A toy pod carries a pair of thrusters on a mast behind its canopy, and a child spins them all the way round. Datum: middle of the swivel eye, z up, front toward −y, mm.

- The mast's top is at z −8.5, about 24 × 21. On it stands a post 16 across and 8.8 high with a 16 × 1.5 O-ring.
- A screw with a 12 journal and a 21 flange holds the eye, which must be 17 high to stay free.
- The canopy is a dome of radius 40, centred 58.5 ahead of the axis and 52 below. It opens forward by 90°, about a level hinge 109.5 ahead of the axis and 52 below. Nothing may touch it in any position.
- Two separate nozzles close the jets at y 31.5, at x ±26. Each has a spigot 22.2 across and 2.5 long, stands out 11 and is 23.6 across at its end.
- They should look like jets with fins.
- 50,000 a year; children of three to six.

Both jets, their fins and the eye are one ABS moulding, so there is no joint for a child to twist off. The mould parts at z 0, through both jet axes and the fins, and one slide cores both jets from behind.

Each jet is 26 mm across with a 1.8 mm wall, open at the back with a 22.4 mm bore for the nozzle's spigot. The closed nose is 16.5 mm ahead of the axis. The canopy's rear edge sweeps a radius of 91 about its hinge. On a mast of the brief's height, with that hinge 52 below, the nozzles' ends would come within about 70 of its axis, and the canopy would strike jets that point sideways or forward before it is half open. It would clear them when they point straight back, but a small child can't be relied on to turn them there first. The mast's designer is therefore asked for a mast 32 mm taller, which puts the hinge 84 below. The nozzles' ends then come no nearer to its axis than 92.8, however they are turned. That leaves 1.8 mm, so the jets can't be much thicker than this. The thrusters themselves are the same on either mast, but until the taller one is made they miss the brief.

A web 4.2 mm thick and 15 mm high joins each jet to the eye. The gap there is only about 2 mm, so the web is short and stiff.

The eye is cored from below to pass over post and ring, and a sleeve of 12.4 mm bore guides the screw. The fins are 3 mm thick with rounded edges, since hands will grab them.

The part in build123d (millimetres):

```python
"""Thrusters. About the middle of its eye."""

import math
from build123d import *

ADD = Mode.ADD
CUT = Mode.SUBTRACT
SIDES = (1, -1)  # left, right
WALL = 1.8
DRAFT = 1
SLOPE = math.tan(math.radians(DRAFT))
PLAY = 0.2  # a side, in running fits
THROUGH = 200
JOURNAL_R = 6
BORE_R = JOURNAL_R + PLAY
EYE_R, EYE_H = 11, 17
SWIVEL_RING = 16
SWIVEL_GAP = 1.25
POST_R = SWIVEL_RING / 2


def spot(x=0, y=0, z=0, way=1):
    """A level plane at a point, facing up (1) or down (-1)."""
    return Plane((x, y, z), x_dir=(1, 0, 0), z_dir=(0, 0, way))


def facing_y(x=0, y=0, z=0, way=1):
    """A plane that faces along y, with its own y upward."""
    return Plane((x, y, z), x_dir=(-way, 0, 0), z_dir=(0, way, 0))


def figure(*corners, on=Plane.XY, inset=0):
    """A closed sketch through corners (x, y), or (x, y, radius) where they are rounded."""
    clockwise = sum(a[0] * b[1] - a[1] * b[0] for a, b in zip(corners, corners[1:] + corners[:1])) < 0
    with BuildSketch(on) as sketch:
        Polygon(*[c[:2] for c in corners[::-1 if clockwise else 1]], align=None)
        for corner in corners:
            if len(corner) > 2:
                fillet(sketch.vertices().sort_by_distance((*corner[:2], 0))[0], corner[2])
        if inset:
            offset(amount=-inset, kind=Kind.INTERSECTION)
    return sketch.sketch


def oblong(length, width, radius=0, on=Plane.XY):
    """A rectangle with rounded corners; a slot if they meet."""
    with BuildSketch(on) as sketch:
        if 2 * radius >= min(length, width):
            SlotOverall(max(length, width), min(length, width), rotation=90 * (width > length))
        elif radius:
            RectangleRounded(length, width, radius)
        else:
            Rectangle(length, width)
    return sketch.sketch


def drafted(sketch, length, mode=ADD, draft=DRAFT):
    """Extrudes a sketch so that it narrows as it leaves its plane, forward or backward."""
    return extrude(sketch, amount=length, taper=draft, mode=mode)


def across(sketch, width=THROUGH, mode=ADD):
    """Extrudes a sketch evenly to both sides of its plane."""
    return extrude(sketch.moved(Location(sketch.faces()[0].normal_at() * -width / 2)), amount=width, mode=mode)


def turned(*corners, on=Plane.XY, mode=ADD):
    """Revolves corners (radius, height) about a plane's normal."""
    section = Plane(on.origin, x_dir=on.x_dir, z_dir=-on.y_dir)
    return revolve(figure(*corners, on=section), Axis(on.origin, on.z_dir), mode=mode)


def eye_body(on, widest=0):
    """A module's eye, drafted both ways from its widest height."""
    foot = [(EYE_R - widest * SLOPE, 0)] if widest else []
    turned((0, 0), *foot, (EYE_R, widest), (EYE_R - (EYE_H - widest) * SLOPE, EYE_H), (0, EYE_H), on=on)


def eye_hollow(on, height=EYE_H):
    """Cores an eye from below, so that it drops over the post and its ring, and a sleeve guides the screw."""
    mouth, roof, sleeve = POST_R + SWIVEL_GAP + 0.05, height - 2, height - 8
    turned((0, 0), (mouth + 0.4, 0), (mouth - SLOPE, 1), (mouth - roof * SLOPE, roof), (BORE_R + 1.4, roof), (BORE_R + 1.3, sleeve),
           (BORE_R + 0.1, sleeve), (BORE_R, height - 0.4), (BORE_R + 0.4, height), (0, height), on=on, mode=CUT)


JET_X = 26
JET_R = 13
JET_NOSE = -16.5
JET_REAR = 31.5
FIN, FIN_T = [(JET_R - 1, 3), (21.5, 21, 6), (21.5, 30.5, 3), (JET_R - 1, 30.5)], 3

bore = JET_R - WALL
with BuildPart() as thrusters:
    eye_body(spot(z=-EYE_H / 2), EYE_H / 2)
    for way in SIDES:
        drafted(oblong(2 * JET_X, 4.2), way * 7.5)
    for side in SIDES:
        axis = facing_y(side * JET_X)
        turned((0, JET_NOSE - 0.1), (6.5, JET_NOSE, 7.5), (8.3, -11), (9.6, -10.8, 0.4), (JET_R, -5.7, 0.8), (JET_R, JET_REAR), (0, JET_REAR),
               on=axis)
        with BuildPart() as fin:
            across(figure(*[(side * (JET_X + c[0]), *c[1:]) for c in FIN]), FIN_T)
            fillet([e for e in fin.edges() if abs(e.center().Z) > 1 and abs(e.center().X) > JET_X + JET_R], FIN_T / 2 - 0.2)
        turned((0, JET_NOSE + WALL), (5.3, JET_NOSE + WALL, 5.5), (6.8, -9.3), (8.5, -9.1), (bore - 0.4, -5.2), (bore, JET_REAR), (0, JET_REAR),
               on=axis, mode=CUT)
    eye_hollow(spot(z=-EYE_H / 2))

result = thrusters.part
```
